Design the part that earths both sides of a Schuko plug in its socket. The datum is the centre of its seat, a groove 35 x 5.4 mm whose bottom lies 1.7 mm below the recess floor and 19.2 mm below the mouth.

- Touch two earth strips, 32 mm apart, on the sides of the plug, each with 5 to 12 N.
- Lead the strips in without catching, and stay below the mouth.
- Above the recess floor, be no wider than 4 mm, to enter the plug's earth grooves.
- Below it, leave 0.5 mm or more for rivet heads.
- Take two 1.6 mm rivets, 10 mm either side of the centre, which carry fault current away.
- Survive a plug pushed sideways; stops limit outward travel to 1.2 mm.
- Dry rooms, frequent plugging, 100,000 a year.

One U of spring-hard phosphor bronze, 0.7 mm thick, does both sides and needs no joint between them. It is stamped in a progressive die, with the clips bent across the grain at a 1.4 mm inside radius, twice the thickness. Nickel plating protects the rubbing faces.

The legs lean in by 7.2 degrees to a free gap of 30.3 mm, so a plug opens each by 0.8 mm. I estimate 6.5 to 8.5 N there, or 5 to 10.6 N with the scatter of stamping, to be tested. Ramps at 35 degrees lead the strips in, and their tips end 1.2 mm below the mouth.

The base is 5 mm wide for the rivet holes. It narrows to 3.5 mm before it rises past the floor, so only the slim clips enter the plug's grooves. At the stops the estimate is 545 MPa against a yield of 550 MPa, so the clips depend on those stops.

The part in CadQuery (millimetres):

```python
"""Earth bridge.

Origin in the centre of its seat; z points away from the mouth, so the clips rise towards -z.
"""

import math
import cadquery as cq

RECESS_D, RECESS_DEPTH = 38.4, 17.5  # the socket's recess, which takes the plug
FLOOR_T = 3.2
FLOOR_BACK = RECESS_DEPTH + FLOOR_T
GROOVE_DEPTH = 1.7
CENTRE_HOLE_D = 3
BRIDGE_T, BRIDGE_BEND = 0.7, 1.4  # spring-hard CuSn6, which yields at 550 MPa or more
BRIDGE_W, BRIDGE_SPAN, CLIP_W, CLIP_NECK = 5, 34.4, 3.5, (1.2, GROOVE_DEPTH)
CLIP_LEG, CLIP_LEAN, CLIP_RAMP, CLIP_RAMP_ANGLE = 14, 7.2, 4.4, 35
RIVET_PITCH = 20
RIVET_HOLE_D = 1.7
RIVETS = [(side * RIVET_PITCH / 2, 0) for side in (1, -1)]


def spring_line(t, span, leg, lean, ramp, ramp_angle):
    """Middle line (x, z) of a U whose legs lean in and end in ramps that lead a plug in."""
    lean, ramp_angle = math.radians(lean), math.radians(ramp_angle)
    root = (span / 2, -t / 2)
    nose = (root[0] - leg * math.sin(lean), root[1] - leg * math.cos(lean))
    tip = (nose[0] + ramp * math.sin(ramp_angle), nose[1] - ramp * math.cos(ramp_angle))
    return [(-x, z) for x, z in (tip, nose, root)] + [root, nose, tip]


CLIP_LINE = spring_line(BRIDGE_T, BRIDGE_SPAN, CLIP_LEG, CLIP_LEAN, CLIP_RAMP, CLIP_RAMP_ANGLE)


def strip(line, t, bend, width):
    """Strip along its middle line; bend is the inside radius."""
    points = [cq.Vector(x, 0, z) for x, z in line]
    path = cq.Wire.makePolygon(points).fillet(bend + t / 2)
    start = cq.Plane(origin=points[0], xDir=(0, 1, 0), normal=points[1] - points[0])
    return cq.Workplane(start).rect(width, t).sweep(path)


def make_earth_bridge():
    # the clips are narrower, to enter the plug's earth grooves
    relief = (
        cq.Workplane("YZ")
        .polyline([
            (BRIDGE_W / 2, -CLIP_NECK[0]),
            (CLIP_W / 2, -CLIP_NECK[1]),
            (CLIP_W / 2, -FLOOR_BACK),
            (BRIDGE_W / 2, -FLOOR_BACK),
        ])
        .close()
        .extrude(RECESS_D, both=True)
    )
    return (
        strip(CLIP_LINE, BRIDGE_T, BRIDGE_BEND, BRIDGE_W)
        .cut(relief)
        .cut(relief.mirror("XZ"))
        .copyWorkplane(cq.Workplane("XY"))
        .pushPoints([(0, 0)])
        .hole(CENTRE_HOLE_D)
        .pushPoints(RIVETS)
        .hole(RIVET_HOLE_D)
    )


result = make_earth_bridge()
```
